Before a crank can rack this circuit breaker out, someone must push a lever down at the front. That trips the breaker and opens a gate. Sizes are from the lever's pivot, a 10 mm shaft.

- The cover's face is 71 mm ahead. A soft knob with a pocket 10 x 2 mm, 7.5 mm deep, ends 87 mm ahead.
- At rest, the lever's top edge meets the cover's slot 8 mm above the pivot. The stroke is 36 degrees.
- The gate hangs on that edge, 58 mm ahead, by a slot 3 mm wide, and must sink 40 mm.
- A 6 mm trip pin, 30 mm from the pivot and 20.5 degrees behind straight down, must be pushed on by the last 6 degrees.
- A catch bar needs a 5 mm pin 10.8 mm behind and 14.4 mm above. A return spring needs a 4 mm post 34.3 mm ahead and 7.3 mm above.
- Someone may push with 50 N.
- 600 a year.

Every job of this lever lies in one plane, so a single flat piece of 2 mm sheet does them all. It is laser cut from DC01, its holes are reamed, and it is painted black because it shows in front of the cover. The sheet passes the gate's slot with 0.5 mm on each side.

The long arm is 13 mm deep. 50 N near the knob bends it by the hub with 50 x 71 over 56 mm³, or 63 MPa. Its tip narrows to a 10 mm tang, on which the knob is pressed.

A leg points down and forward from the pivot. It meets the trip pin after 30 degrees and moves it during the last 6. The gate is fully open only at the end of the same stroke, so the breaker has tripped by the time the crank can enter.

The hole for the spring's post would break through the arm's upper edge. A round boss there leaves 3.5 mm of steel about its hole.

CAD program (CadQuery, mm):

```python
"""Release lever. Pushed down, it opens the crank gate, and its leg trips the breaker."""

import math
import cadquery as cq

O = (0, 0)


def polar(centre, radius, angle):
    return centre[0] + radius * math.cos(math.radians(angle)), centre[1] + radius * math.sin(math.radians(angle))


def rel(point, origin):
    return point[0] - origin[0], point[1] - origin[1]


LATCH = (-5, 238)
PIN_D = 10
TRIP = (-33.5, 308.5)
POST_D = 4
RETURN_SPAN = 32
POST = {"trip": polar(TRIP, 13, 180)}
HOOK = {"release": polar(POST["trip"], RETURN_SPAN, -77)}
POST["release"] = polar(HOOK["release"], RETURN_SPAN, -90)
FLAG_T = 2
RELEASE_L = 87
RELEASE_BAR = (-5, 8)
KNOB_L, KNOB_WALL, RELEASE_LEG = 9, 1.5, 243
CATCH_ARM, CATCH_ANGLE = 18, 53
CATCH_PIN = polar(LATCH, CATCH_ARM, CATCH_ANGLE)


def rect(us, vs):
    return cq.Workplane("XY").center(sum(us) / 2, sum(vs) / 2).rect(us[1] - us[0], vs[1] - vs[0]).extrude(FLAG_T)


def arm(length, angle, half):
    """A straight, round-ended arm from the origin."""
    return cq.Workplane("XY").center(*polar(O, length / 2, angle)).slot2D(length + 2 * half, 2 * half, angle).extrude(FLAG_T)


def release_tang():
    """The lever's end inside its knob: from and to along the lever, and across it."""
    return (KNOB_WALL - RELEASE_L, KNOB_L - RELEASE_L), (RELEASE_BAR[0] + KNOB_WALL, RELEASE_BAR[1] - KNOB_WALL)


post, pin = rel(POST["release"], LATCH), rel(CATCH_PIN, LATCH)

result = (
    cq.Workplane("XY")
    .circle(11)
    .extrude(FLAG_T)
    .union(arm(36, RELEASE_LEG, 6))
    .union(arm(CATCH_ARM, CATCH_ANGLE, 6))
    .union(rect((KNOB_L - RELEASE_L, 0), RELEASE_BAR))
    .union(rect(*release_tang()))
    .union(cq.Workplane("XY").center(*post).circle(11 / 2).extrude(FLAG_T))
    .pushPoints([O]).circle(PIN_D / 2).cutThruAll()
    .pushPoints([post]).circle(POST_D / 2).cutThruAll()
    .pushPoints([pin]).circle(5 / 2).cutThruAll()
)
```
